- Main body of a pan-tilt camera head: it holds two worm drives and a circuit board, and turns on a spindle.
- Datum: where pan and tilt axes cross. x forward, y left, z up.
- Contents reach from x -87 to 40 and z -55 to 41.
- Flat side plates close it at y ±49. They follow its outline, carry the tilt bearings and seal with 1.5 mm cord in a 2 mm groove. Their bearing bosses reach 7 mm in, centred at x 0, z 0: 44 mm round on the left, 44 mm wide and 72 mm high with round ends on the right.
- Spindle below, seat at z -61: 28 mm pilot, six M3 on a 44 mm circle. An encoder inside takes M3 from below at y ±31.
- The pan drive stands at z -55 on M4 screws at x -55.5 and -70.5, y ±10. It must slide 1 mm along x, pushed by an M4 screw from below at x -62.
- Lid on top: 130 × 88 mm, centred at x -27, eight M3 near its rim. Under it a key reaches down at (-79.3, 38.5).
- 5 kg of turning parts, 30 m/s² jolts, IP55; 100 a year.

Both sides are open and flat, so the body can be one constant section cut to 98 mm. Milling it from solid would start with over 4 kg of aluminium. I extrude it in 6063 and mill the ends, floor and top. A year takes only 10 m of profile, so one pressing lasts for years and the die is the cost to watch.

The ring is 150 mm long and 108 mm high with 4 mm walls, wide enough to carry the side plates' seal. The floor is 6 mm and gives the spindle's M3 screws that much thread. Ribs of 8 mm come with the section; the top opening cuts two of them back to 15 mm at each end, still deeper than their holes. The ribs' ends take five M3 threads and two 3 mm dowels for each side plate, so both tilt bearings line up. The rib at x -5 sits 1 mm higher than its screw, with its underside at z 37. Centred on the screw, it would clear the right plate's boss by only 0.09 mm, less than an extruded face can hold, and the plate might not go on. The raised rib gives a gap of 1.1 mm and leaves 1.5 mm of metal under the M3 thread.

Four slots in the floor let the drive slide, and a threaded hole between them takes its pushing screw. The top opening is 110 × 68 mm, enough to wire the board through. The key's 4.2 mm hole lies under the lid, whose gasket closes it.

The model, in build123d:

```python
"""Head frame."""

from build123d import *

PITCH = {3: 0.5, 4: 0.7, 5: 0.8, 6: 1.0, 8: 1.25}
CLEAR = {3: 3.4, 4: 4.5, 5: 5.5, 6: 6.6}
SUNK_HEAD = 2.24  # ISO 10642 head, in diameters
LEAD_IN = 0.5
GRIP = 0.02
SEAL_T = 2
FRAME_TOP = 236
DECK_T = 2
DECK_TOP = FRAME_TOP + SEAL_T + DECK_T
RAIL_H = 13
PLATE_T = 3
BASE_Z = DECK_TOP + RAIL_H
BASE_TOP = BASE_Z + PLATE_T
PAN_X = -75
PILLAR_L = 112
MID_TRAY_Z = BASE_TOP + PILLAR_L
UPPER_TRAY_Z = MID_TRAY_Z + PLATE_T + PILLAR_L
TOP_PLATE_Z = UPPER_TRAY_Z + PLATE_T + PILLAR_L
TOP_PLATE = (144, 192, 6)
MAST_L = 202
MAST_Z = TOP_PLATE_Z + TOP_PLATE[2]
CAP_H = 10
ADAPTER_H = 10
ADAPTER_Z = MAST_Z + MAST_L + CAP_H
FOOT_Z = ADAPTER_Z + ADAPTER_H
TILT_Z = 926
NECK_H = 3
NECK_PILOT_D = 28
NECK_SCREW_R = 22
HEAD_OUTLINE = [(50, 47), (-100, 47), (-100, -33), (-81, -61), (36, -61), (50, -50)]
HEAD_BOTTOM, HEAD_WALL, HEAD_FLOOR_T, HEAD_R = -61, 4, 6, 7
HEAD_FLOOR = HEAD_BOTTOM + HEAD_FLOOR_T
HEAD_Y = 57
SIDE_PLATE_T = 8
HEAD_IN = HEAD_Y - SIDE_PLATE_T
SIDE_SCREWS = [(43, 40), (-5, 40), (-93, 40), (-93, -28), (36, -52)]
SIDE_DOWELS = [(-93, 6), (22, 40)]
SIDE_RIBS = [(x, z + 1 if x == -5 else z) for x, z in SIDE_SCREWS + SIDE_DOWELS]  # the raised one clears the right plate's boss
DOWEL_D = 3
DOWEL_L = 10
LID, LID_X, LID_LAND = (130, 88, 2), -27, 10  # the head is wired through this, and both motors are pushed along their slots
KEY_HOLE_D = 4.2
ENCODER_EAR = 31
WORM_CENTRES = 31.5
WORM_RISE = 15
MESH_SLIDE = 1  # each carrier slides in slots
JACK_X = 31.5
JACK_OFFSET = 1
CHEEK_OUT = 22
CARRIER_SCREWS = [(x, z) for x in (24, 39) for z in (-10, 10)]
MOTOR_AT = (32.3, 11)
MOTOR_HOLES = 31
BELOW = (Align.CENTER, Align.CENTER, Align.MAX)
X, Y, Z = Vector(1, 0, 0), Vector(0, 1, 0), Vector(0, 0, 1)


def on(point, normal, x=None):
    """A place on a face; its z points out of the face."""
    return Plane(point, x_dir=x, z_dir=normal).location


def ring(radius, count, z, start=0, way=1):
    """Places evenly round the z axis; their z points up, or down for way = -1."""
    return [Rot(0, 0, start + 360 * k / count) * on((radius, 0, z), Z * way, X) for k in range(count)]


def grid(a, b):
    return [(x * a / 2, y * b / 2) for x in (-1, 1) for y in (-1, 1)]


def shape(points, plane=Plane.XY, r=0):
    """A sketch through the points, its corners rounded by r."""
    with BuildSketch(plane) as sketch:
        with BuildLine():
            Polyline(*points, close=True)
        make_face()
        if r:
            fillet(sketch.vertices(), r)
    return sketch.sketch


def slab(length, width, r, plane=Plane.XY):
    with BuildSketch(plane) as sketch:
        RectangleRounded(length, width, r)
    return sketch.sketch


def bore(d, depth):
    Cylinder(d / 2, depth, align=BELOW, mode=Mode.SUBTRACT)


def bevel(d, size=LEAD_IN):
    """A 45 degree mouth on a hole."""
    Cone(d / 2, d / 2 + size, size, align=BELOW, mode=Mode.SUBTRACT)


def tapped(m, depth):
    """A blind thread, with the tap drill's run-out under it."""
    bore(m, depth)
    bore(m - PITCH[m], depth + 2.5 * PITCH[m])


def sunk(m, depth):
    """A clearance hole for a countersunk screw."""
    bore(CLEAR[m], depth)
    bevel(CLEAR[m], (SUNK_HEAD * m - CLEAR[m]) / 2)


AXES = Pos(PAN_X, 0, TILT_Z)
NECK_TOP = TILT_Z + HEAD_BOTTOM - FOOT_Z
NECK_SCREWS = ring(NECK_SCREW_R, 6, NECK_TOP - NECK_H, 30, -1)
PAN_DRIVE = AXES * on((-WORM_CENTRES, 0, HEAD_FLOOR + WORM_RISE), Y, -X)
TILT_DRIVE = AXES * on((-WORM_CENTRES, HEAD_IN - WORM_RISE, 0), Z, -X)
DRIVES = [PAN_DRIVE, TILT_DRIVE]
MOTOR_SCREWS = [Pos(MOTOR_AT[0] + x, MOTOR_AT[1] + y, CHEEK_OUT) for x, y in grid(MOTOR_HOLES, MOTOR_HOLES)[1:]]  # the belt covers the fourth
JACK_SEAT = on((JACK_X, -WORM_RISE, 0), -Y, X)
PAN_CARRIER_SCREWS = [PAN_DRIVE * on((x, -WORM_RISE - HEAD_FLOOR_T, z), -Y) for x, z in CARRIER_SCREWS]
JACKS = [drive * JACK_SEAT * Pos(-JACK_OFFSET, 0, 0) for drive in DRIVES]
KEY_HOLE = Pos(*tuple((AXES.inverse() * TILT_DRIVE * MOTOR_SCREWS[1]).position)[:2], HEAD_OUTLINE[0][1])
PAN_ENCODER_SCREWS = [on((0, y, HEAD_BOTTOM), -Z) for y in (-ENCODER_EAR, ENCODER_EAR)]
LID_SEAT = Pos(LID_X, 0, HEAD_OUTLINE[0][1])
LID_OPENING = (LID[0] - 2 * LID_LAND, LID[1] - 2 * LID_LAND, 6.5)
LID_HOLES = [(x * (LID[0] - LID_LAND) / 2, y * (LID[1] - LID_LAND) / 2) for x in (-1, 0, 1) for y in (-1, 0, 1) if x or y]


def mesh_slots(screws, depth):
    """For a worm carrier's screws; they point toward the worm wheel."""
    with BuildSketch(*[Plane((AXES.inverse() * at).position, x_dir=X, z_dir=at.z_axis.direction) for at in screws]) as slots:
        SlotCenterToCenter(MESH_SLIDE, CLEAR[4])
    extrude(slots.sketch, -depth, mode=Mode.SUBTRACT)


def head_section():
    """The extruded ring of the housing, with a rib for each screw and dowel of the side plates; y is the height."""
    with BuildSketch() as room:
        add(shape(HEAD_OUTLINE))
        offset(amount=-HEAD_WALL, kind=Kind.INTERSECTION)
        with Locations((0, HEAD_FLOOR)):
            Rectangle(300, 200, align=(Align.CENTER, Align.MIN), mode=Mode.INTERSECT)
        with Locations(*SIDE_RIBS):
            RectangleRounded(8, 8, 1, mode=Mode.SUBTRACT)
    with BuildSketch() as section:
        add(shape(HEAD_OUTLINE, r=HEAD_R))
        add(max(room.faces(), key=lambda f: f.area), mode=Mode.SUBTRACT)
    return section.sketch


with BuildPart() as frame:
    extrude(Plane.XZ * head_section(), HEAD_IN, both=True)
    for s in (-1, 1):
        with Locations(*[on((x, s * HEAD_IN, z), Y * s) for x, z in SIDE_SCREWS]):
            tapped(3, 9)
        with Locations(*[on((x, s * HEAD_IN, z), Y * s) for x, z in SIDE_DOWELS]):
            bore(DOWEL_D - GRIP, DOWEL_L / 2 + 1)
    with Locations(on((0, 0, HEAD_BOTTOM), -Z)):
        bore(NECK_PILOT_D, HEAD_FLOOR_T)
        bevel(NECK_PILOT_D)
    with Locations(*[Pos(0, 0, FOOT_Z - TILT_Z + NECK_H) * at for at in NECK_SCREWS]):
        bore(3, HEAD_FLOOR_T)
    with Locations(*PAN_ENCODER_SCREWS):
        sunk(3, HEAD_FLOOR_T)
    mesh_slots(PAN_CARRIER_SCREWS, HEAD_FLOOR_T)
    with Locations(AXES.inverse() * JACKS[0] * Pos(0, 0, HEAD_FLOOR_T)):
        bore(4, HEAD_FLOOR_T)
    with Locations(KEY_HOLE):  # the lid's gasket closes it
        bore(KEY_HOLE_D, HEAD_WALL)
    extrude(slab(*LID_OPENING, Plane(LID_SEAT)), -3 * HEAD_WALL, mode=Mode.SUBTRACT)
    with Locations(*[LID_SEAT * Pos(hole) for hole in LID_HOLES]):
        bore(3, HEAD_WALL)

result = frame.part
```
